- Encloses the ball screw of a prosthesis drive and guides its sliding rod. The same tube serves two drives, one of which has a spring.
- Datum: the shoulder of the drive housing, 42 mm across. An M39 x 1 male thread stands on it and ends 8 mm out.
- Inside, a 37 mm nut flange travels up to 97 mm from the datum. A fixed bearing retainer, 37.6 mm across, ends 11.5 mm from it.
- The 17.9 mm rod leaves at the far end through a plain flanged bush: 18 bore, 20 outside, 12 long, flange 26 x 1.
- The spring is 37 mm outside. Its end coil seats 129 mm from the datum, must be held when slack, and pushes outward with up to 930 N.
- With the rod drawn in, a 22 mm load cell stands at 138 mm. A flat frame face slants in toward the outer end: it is 21.6 mm from the axis at 125 mm, and 20.9 at 134.
- Fingers must not reach the screw.
- Ten a year.

Nut, bush and thread need one common axis, so the tube is turned from 7075-T6. It screws straight onto the housing and needs no flange.

The 38 mm bore clears the nut flange by 0.5 mm all round, and the bearing retainer by 0.2 mm. The outside is 42 mm, relieved to 40 over two lengths, which leaves a 1 mm wall there. That wall has about 123 mm², so the spring's 930 N causes only 8 MPa.

The end wall is 5 mm thick. It holds the bush and takes the spring. Before it, 4 mm of the bore is 36.7 mm across and grips the 37 mm end coil, so a slack spring can't wander.

The outside tapers at the nose, where the full 42 mm would touch the frame face. The tube ends 134 mm from the shoulder, and with the bush flange it stays 3 mm short of the load cell. The wall is closed all round. Slots 7 mm wide would save about 3 g, yet let a fingertip in. ISO 13857 asks for 20 mm behind such a slot, but the 12 mm screw lies only 14 mm below the tube's outside, 6 mm too near, and the nut flange sweeps past 1.5 mm below it.

The part in build123d (millimetres):

```python
"""Guide tube. z = 0 is the drive's pivot: the brief's datum, the housing's shoulder, lies at z = 21, and z grows toward the outer end."""

from build123d import *

LEAD_IN = 0.4
ROD_D = 18
BUSH_WALL = 1  # of the rod's ISO 3547 flanged bush, lined with PTFE
DRIVE_D = 42
HOUSING_TOP = 29
TUBE_Z = 21
TUBE_THREAD_D = 39
TUBE_BORE = 38
TUBE_SEAT = 150
TUBE_END = 155
RELIEF_W = 2
TUBE_SLIM_D, TUBE_SLIMS = 40, [(37, 78), (82, 138)]  # closed all round, so that no finger reaches the screw or the nut flange
GUIDE_BUSH_D = ROD_D + 2 * BUSH_WALL
SPRING_D = 37
SPRING_GRIP = 4
SPRING_NIP = 0.3


def half_section(points):
    """A sketch of (radius, z) points, to be revolved about z."""
    with BuildSketch(Plane.XZ) as section:
        Polygon(*points, align=None)
    return section.sketch


TUBE_OUTSIDE = [(DRIVE_D / 2, TUBE_Z),
                *[p for low, high in TUBE_SLIMS for p in ((DRIVE_D / 2, low), (TUBE_SLIM_D / 2, low + 1), (TUBE_SLIM_D / 2, high - 1), (DRIVE_D / 2, high))],
                (DRIVE_D / 2, TUBE_SEAT - SPRING_GRIP), (DRIVE_D / 2 - 1, TUBE_END - 4), (DRIVE_D / 2 - 4, TUBE_END)]
TUBE_NOSE = [(GUIDE_BUSH_D / 2 + LEAD_IN, TUBE_END), (GUIDE_BUSH_D / 2, TUBE_END - LEAD_IN), (GUIDE_BUSH_D / 2, TUBE_SEAT)]
SPRING_SEAT = [((SPRING_D - SPRING_NIP) / 2, TUBE_SEAT), ((SPRING_D - SPRING_NIP) / 2, TUBE_SEAT - SPRING_GRIP), (TUBE_BORE / 2, TUBE_SEAT - SPRING_GRIP - 1.5)]  # grips the end coil
TUBE_RELIEF = (TUBE_THREAD_D + 0.2, HOUSING_TOP, HOUSING_TOP + RELIEF_W)

relief_d, low, high = TUBE_RELIEF
with BuildPart() as tube:
    revolve(half_section(TUBE_OUTSIDE + TUBE_NOSE + SPRING_SEAT + [(TUBE_BORE / 2, high), (relief_d / 2, high), (relief_d / 2, low),
                                                                   (TUBE_THREAD_D / 2, low), (TUBE_THREAD_D / 2, TUBE_Z)]), Axis.Z)

result = tube.part
```
